On a picking robot, tension springs pull pairs of rods together. Each spring hook needs a holder on the rod's end. Heights count from the flat seat on the rod's end.

- A fixed steel sleeve stands on the seat: 5.9 mm outside, 10.3 long. A screw head 7.6 across closes its top.
- The hook is 2.2 mm wire, bent to 9.1 inside; the wire's middle lies 7 above the seat.
- To hook the spring on, the holder must pass through the 12.2 mm opening between hook tip and coils.
- Pull 115 N in use, 160 N while hooking on.
- The rods swing up to 37° each way at every pick, over 100 times a minute. The hook must not rub.
- Splashes and food dust.
- 4,800 a year.

If the hook slid in a fixed groove, it would wear at every pick. So the anchor is a roller: it turns with the hook, and the sliding happens on the smooth sleeve inside.

Acetal runs well on steel with little grease. The 6 mm bore leaves 0.1 mm of play, and the 10 mm length leaves 0.3 mm of float under the screw head. The pressure is only 115 / (5.9 × 10) = 2 MPa on average.

The outside is 12 mm, which just passes the 12.2 mm opening. The round-bottomed groove is 2.4 mm wide for the 2.2 mm wire and 9 mm across at its root, so the hook lies round it and flanges 1.5 mm high hold it in. Chamfers of 0.8 mm ease the spring over the edge. All of it is round, so it is turned complete from bar.

CAD program (CadQuery, mm):

```python
"""Spring anchor."""

import cadquery as cq

ANCHOR_D = 12
ANCHOR_L = 10
ANCHOR_CHAMFER = 0.8
ANCHOR_GROOVE = (9, 2.4, 7)  # root diameter, width, middle
ANCHOR_BORE = 6

# It turns with the spring's hook, on its sleeve, so that the hook does not rub as the rods swing
root, width, middle = ANCHOR_GROOVE
groove = (
    cq.Workplane("XZ")
    .pushPoints([(root / 2 + ANCHOR_D / 2, middle)])
    .slot2D(ANCHOR_D, width)
    .revolve(360, (0, 0, 0), (0, 1, 0))
)
anchor = (
    cq.Workplane("XY")
    .circle(ANCHOR_D / 2)
    .extrude(ANCHOR_L)
    .edges("%CIRCLE")
    .chamfer(ANCHOR_CHAMFER)
    .faces(">Z")
    .workplane()
    .hole(ANCHOR_BORE)
    .cut(groove)
)

result = anchor
```
